Design the front left arm of a folding quadcopter, 200,000 a year. Origin: the fold axis, level with the arm's top; x outward, y toward the nose. It sits at z -10.4 mm on an 8.1 mm spigot, 4.5 high, with a 3.7 to 3.9 mm post through it. A body edge from (10, 8.8) to (-0.5, 4.2) stops the open arm; it folds 117.6 degrees rearward. A sprung tongue 100 degrees from the beam on the nose side, 8 to 10 mm down, presses inward to radius 5.5, can yield 0.7 mm and must hold the arm at both ends. The motor's axis is at (74, 4.3), its foot at z -3.1 with three M1.6 holes on a 12 mm circle, and its 18.5 mm bell ends at z -0.2. It gives 0.95 N upward and 8 mN m. Three 0.8 mm leads leave upward at the hub, where ribs of the body, ending at z -0.4, keep the arm down; the edge of the body's shell lies over the root at z 0. A cover closes the underside; two 1.4 mm screws hold it from above, at (14.5, 4.3) and (56.5, 4.3), in bosses that reach up to z -3.

Leads have to run inside the whole length, so the arm is a channel open below: a straight pull moulds it and the leads are threaded before it is closed. It is ABS with 1.1 mm walls and a 1.5 mm roof, 1.0 mm at the root, whose top lies 0.5 mm lower to pass under the body's ribs and the shell's edge; the fold sees only 0.95 N x 74 mm = 70 N mm.

The hub is bored 8.2 mm for the spigot and 4.0 mm for the post, so it is guided at both ends. A 5.9 mm sleeve keeps the leads off the post, and a notch 3.2 mm wide with a broken rim lets them out upward.

Over the fold's angle the hub's foot carries a cam band 12.4 mm across, with a 0.4 mm drop at each end. The wall that meets the body's stop is backed with solid material.

The motor cup is 19.4 mm outside, with a 1.2 mm floor for the three screws. Its rim ends 0.5 mm under the turning bell.

The part in FreeCAD (millimetres):

```python
"""Front left arm. Drawn with y toward the nose; the last step mirrors it, so in the finished solid y points to the tail."""

import math
import FreeCAD as App
import Part
from FreeCAD import Vector

WALL = 1.1
DRAFT = 1.0  # degrees
FINE_DRAFT = 0.6  # on the arm's walls, posts and bores
PLAY = 0.1  # between moulded pieces
LEAD_IN = 0.5
ST14 = dict(clear=1.6, sink=2.9)
ARM_TOP = {"front": 50.5, "rear": 20.5}
FOLD = {"front": 117.6, "rear": 117.9}  # until the leg on the front arm's cover, or the rear arm's motor cup, meets the body
ARM_L, DOG_LEG, ARM_W, ARM_EDGE_R = 74, 4.3, 9, 1.5
ARM_DEPTH, ROOT_DEPTH, ROOT_DROP, ARM_ROOF = 14.5, 10.3, 0.5, 1.5
KEEL = (20, 27)  # the beam deepens between these stations
LEAD_Y, TRAIL_Y = DOG_LEG + ARM_W / 2, DOG_LEG - ARM_W / 2
NECK_LEAD, NECK_TRAIL = [(10, LEAD_Y), (-0.5, 4.2)], [(1.5, -4.3), (14, TRAIL_Y)]
ROOT_STEP, ROOT_STEP_SKEW, ROOT_DIMPLE = 18, 45, (8.2, 3.4, 2.4)
ARM_SCREWS = (14.5, 56.5)
ARM_BOSS_Z = -3.0
HUB_D, HUB_BORE, HUB_ROOF, SPIGOT_H, POST_D, HINGE_PLAY = 10.4, 8.2, 2.6, 4.5, 3.7, 0.1
SLEEVE_D, NOTCH_W, NOTCH_Z = 5.9, 3.2, -5  # the leads pass outside the sleeve and leave upward by the notch
DETENT_AT = 100
DETENT_LIFT = 0.4
DETENT_FLANK = 45
CAM_D = 12.4
CAM_TOP = -8
CUP_D, CUP_FLARE_R = 19.4, 9
BELL_TOP = {"front": 56.8, "rear": 24.3}
BELL_D, BELL_H, BELL_GAP = 18.5, 6.5, 0.5
MOTOR_H = 9.4
MOTOR_PCD = 12
CUP_FLOOR = 1.2


def tan(degrees):
    return math.tan(math.radians(degrees))


def polar(r, degrees):
    return r * math.cos(math.radians(degrees)), r * math.sin(math.radians(degrees))


def inset(points, by):
    """An anticlockwise outline moved inward."""
    ways = [(Vector(*b) - Vector(*a)).normalize() for a, b in zip(points, points[1:] + points[:1])]
    moved = []
    for k, (x, y) in enumerate(points):
        u, v = ways[k - 1], ways[k]
        turn = u.x * v.y - u.y * v.x
        moved.append((x + by * (v.x - u.x) / turn, y + by * (v.y - u.y) / turn))
    return moved


def rim(points, z):
    """An outline at height z."""
    corners = [Vector(x, y, z) for x, y in points]
    return Part.makePolygon(corners + corners[:1])


def corner_arc(before, corner, after, r):
    """Start, middle and end of the arc that rounds a corner to r."""
    u, v = (before - corner).normalize(), (after - corner).normalize()
    half = u.getAngle(v) / 2
    cut = r / math.tan(half)
    middle = corner + (u + v).normalize() * (r / math.sin(half) - r)
    return corner + u * cut, middle, corner + v * cut


def joined(*parts):
    """A closed wire through single points and arcs (start, middle, end), with straight lines between them."""
    edges = []
    for part, following in zip(parts, parts[1:] + parts[:1]):
        if len(part) == 3:
            edges.append(Part.Arc(*part).toShape())
        if part[-1].distanceToPoint(following[0]) > 1e-6:
            edges.append(Part.LineSegment(part[-1], following[0]).toShape())
    return Part.Wire(edges)


def drafted(points, root, tip, lean=DRAFT):
    """An outline at height root, raised or sunk to tip, narrowing by its draft."""
    narrow = abs(tip - root) * tan(lean)
    return Part.makeLoft([rim(points, root), rim(inset(points, narrow), tip)], True, True)


def peg(x, y, root, tip, d, lean=FINE_DRAFT, at_tip=False):
    """A round boss, post or cored hole of diameter d at its root, or at its tip."""
    height = abs(tip - root)
    narrow = height * tan(lean)
    r = d / 2 + narrow * at_tip
    base, way = Vector(x, y, root), Vector(0, 0, 1 if tip > root else -1)
    return Part.makeCone(r, r - narrow, height, base, way) if lean else Part.makeCylinder(r, height, base, way)


def along(profile, half=30):
    """A profile (x, z), run along y."""
    corners = [Vector(x, -half, z) for x, z in profile]
    return Part.Face(Part.makePolygon(corners + corners[:1])).extrude(Vector(0, 2 * half, 0))


def fore(end):
    return -1 if end == "front" else 1


def hand(end, side):
    """1 for the arms that fold clockwise and carry anticlockwise rotors, -1 for their mirror images."""
    return side * fore(end)


def detent_nose(tip, reach):
    """The outline of a detent's nose, from its tip out to radius reach."""
    half = (reach - tip) / tan(DETENT_FLANK)
    return [(tip, 0), (reach, -half), (reach, half)]


def arm_plan(wall, z, narrow=0.0):
    """Neck, beam and motor cup seen from above, at height z and narrowed by the draft."""
    beam = inset([*NECK_TRAIL, (ARM_L, TRAIL_Y), (ARM_L, LEAD_Y), *NECK_LEAD], wall + narrow)
    neck_trail, trail_bend, trail_end, lead_end, lead_bend, neck_lead = [Vector(x, y, z) for x, y in beam]
    cup = Vector(ARM_L, DOG_LEG, z)
    cup_r, flare_r = CUP_D / 2 - wall - narrow, CUP_FLARE_R + wall + narrow
    dy = lead_end.y - DOG_LEG + flare_r
    dx = math.sqrt((cup_r + flare_r) ** 2 - dy ** 2)

    def flare(s):
        """The arc from the beam to the cup, on the leading (1) or trailing (-1) side."""
        centre = cup + Vector(-dx, s * dy, 0)
        away = Vector(-dx, s * dy, 0).normalize()
        middle = centre - (away + Vector(0, s, 0)).normalize() * flare_r
        return centre - Vector(0, s * flare_r, 0), middle, cup + away * cup_r

    trail_flare, lead_flare = flare(-1), flare(1)[::-1]
    return joined(
        (neck_trail,),
        corner_arc(neck_trail, trail_bend, trail_end, 4 + narrow),
        trail_flare,
        (trail_flare[2], cup + Vector(cup_r, 0, 0), lead_flare[0]),
        lead_flare,
        corner_arc(lead_end, lead_bend, neck_lead, 4 - narrow),
        (neck_lead,),
    )


def arm_solid(wall=0.0, top=0.0):
    bottom = -ARM_DEPTH - 1
    narrow = (top - bottom) * tan(FINE_DRAFT)
    return Part.makeLoft([arm_plan(wall, bottom), arm_plan(wall, top, narrow)], True, True)


def under_keel(lift=0.0):
    """All that lies under the arm's stepped underside."""
    return along([(-20, lift - ROOT_DEPTH), (KEEL[0] + lift / 3, lift - ROOT_DEPTH), (KEEL[1] + lift / 3, lift - ARM_DEPTH), (110, lift - ARM_DEPTH), (110, -70), (-20, -70)], 40)


def cup_floor_z(end):
    return BELL_TOP[end] - MOTOR_H - ARM_TOP[end]


def motor_holes():
    return [(ARM_L + x, DOG_LEG + y) for x, y in (polar(MOTOR_PCD / 2, a) for a in (0, 120, 240))]


def arm_room(end):
    """The wire channel, the chamber under the motor and the hollow of the hub."""
    floor, well = cup_floor_z(end) - CUP_FLOOR, ARM_L - CUP_D / 2 - 1.2
    ceiling = along([(-8, -20), (100, -20), (100, floor), (well + 0.3, floor), (well, -ARM_ROOF), (-8, -ARM_ROOF)])
    channel = arm_solid(WALL).common(ceiling).cut(peg(0, 0, 0, -HUB_ROOF, HUB_D + 0.4))
    return [channel, peg(0, 0, -ROOT_DEPTH - 1, -HUB_ROOF, HUB_BORE + 0.02)]


def wire_notch():
    """The leads' way out of the hub: upward beside the post, so that a fold only sways them. Its rim is broken."""
    def ring(z, grow):
        x, outer, inner = NOTCH_W / 2 + grow, -HUB_D / 2 - 1, -SLEEVE_D / 2 - 0.1
        a, b, c, d = Vector(-x, outer, z), Vector(x, outer, z), Vector(x, inner, z), Vector(-x, inner, z)
        return joined((a,), (b,), corner_arc(b, c, d, 0.5), corner_arc(c, d, a, 0.5))

    return Part.makeLoft([ring(NOTCH_Z, 0), ring(-ROOT_DROP - LEAD_IN, 0.05), ring(0, 1)], True, True)


def detent_cam(end):
    """The raised band on the hub, which lifts the tongue all the way between open and folded."""
    top, down = CAM_TOP + 1, Vector(0, 0, -ROOT_DEPTH - CAM_TOP - 2)
    nose = Part.Face(rim(detent_nose(CAM_D / 2 - DETENT_LIFT - 0.2 * tan(DETENT_FLANK), CAM_D), top)).extrude(down)
    sector = Part.Face(rim([(0, 0), *[polar(CAM_D, DETENT_AT + FOLD[end] * k / 2) for k in range(3)]], top)).extrude(down)
    band = peg(0, 0, -ROOT_DEPTH, CAM_TOP, CAM_D, 0).common(sector)
    return band.cut([nose.rotated(Vector(0, 0, 0), Vector(0, 0, 1), DETENT_AT + a) for a in (0, FOLD[end])])


end = "front"
side = 1

floor, cup_top = cup_floor_z(end), BELL_TOP[end] - BELL_H - BELL_GAP - ARM_TOP[end]
cup, (channel, hub_bore) = (ARM_L, DOG_LEG), arm_room(end)
backing = drafted([(3, 0.6), (5.6, 0.6), (5.6, 3.9), (11.5, 6.4), (11.5, 10), (0, 10), (0, 3)], -1, -ROOT_DEPTH, FINE_DRAFT)  # behind the face that meets the stop

arm = arm_solid()
top_edges = [e for e in arm.Edges if all(abs(v.Z) < 1e-5 for v in e.Vertexes) and e.CenterOfMass.x > 3]
arm = arm.makeFillet(ARM_EDGE_R, top_edges)
arm = arm.cut(under_keel(WALL))
arm = arm.fuse(peg(0, 0, -ROOT_DEPTH, 0, HUB_D + 0.1)).removeSplitter()
arm = arm.fuse(detent_cam(end)).removeSplitter()
step = along([(-25, -ROOT_DROP), (-1.5, -ROOT_DROP), (1.5, 0.2), (-25, 0.2)])
arm = arm.cut(step.rotated(Vector(0, 0, 0), Vector(0, 0, 1), ROOT_STEP_SKEW).translated(Vector(ROOT_STEP, DOG_LEG, 0)))
# the cup's rim lies under the bell, and the beam runs up to it as a collar
arm = arm.cut(peg(*cup, 1, cup_top, BELL_D + 0.9, 8, True))
arm = arm.cut(along([(ARM_L - 5, cup_top), (100, cup_top), (100, 1), (ARM_L - 9, 1)]))
arm = arm.cut(peg(*cup, cup_top + 1, floor, CUP_D - 2 * WALL - 0.3, DRAFT))
arm = arm.cut(channel.cut(backing)).cut(hub_bore)
arm = arm.fuse(peg(0, 0, -1, SPIGOT_H - ROOT_DEPTH + PLAY, SLEEVE_D, at_tip=True)).removeSplitter()  # keeps the leads off the post
arm = arm.cut(wire_notch())
if end == "rear":
    arm = arm.fuse(peg(*ROOT_DIMPLE[:2], -1, -ROOT_DROP - 1.6, ROOT_DIMPLE[2] + 2, at_tip=True)).removeSplitter()
    arm = arm.cut(peg(*ROOT_DIMPLE[:2], 0, -ROOT_DROP - 0.5, ROOT_DIMPLE[2], 10))
arm = arm.fuse([peg(x, DOG_LEG, -1, ARM_BOSS_Z, ST14["sink"] + 1.7, at_tip=True) for x in ARM_SCREWS]).removeSplitter()
arm = arm.cut([peg(x, DOG_LEG, 1, ARM_BOSS_Z + 1.2, ST14["sink"], at_tip=True) for x in ARM_SCREWS])
arm = arm.cut([peg(x, DOG_LEG, 0, -5, ST14["clear"], 0) for x in ARM_SCREWS])
# bore on the screw post, motor screws, shaft clearance and the leads' way
arm = arm.cut(peg(0, 0, 0, -ROOT_DEPTH, POST_D + 0.2 + HINGE_PLAY, 0))
arm = arm.cut(peg(0, 0, 0, -ROOT_DROP - LEAD_IN, POST_D + 0.2, 45, True))
arm = arm.cut([peg(x, y, floor + 1, floor - 2, d, 0) for (x, y), d in [*[(p, 1.8) for p in motor_holes()], (cup, 4), ((ARM_L - 5.4, DOG_LEG), 4.2)]])
arm = arm.removeSplitter()
if hand(end, side) < 0:
    arm = arm.mirror(Vector(0, 0, 0), Vector(0, 1, 0))

result = arm
Part.show(result)
```
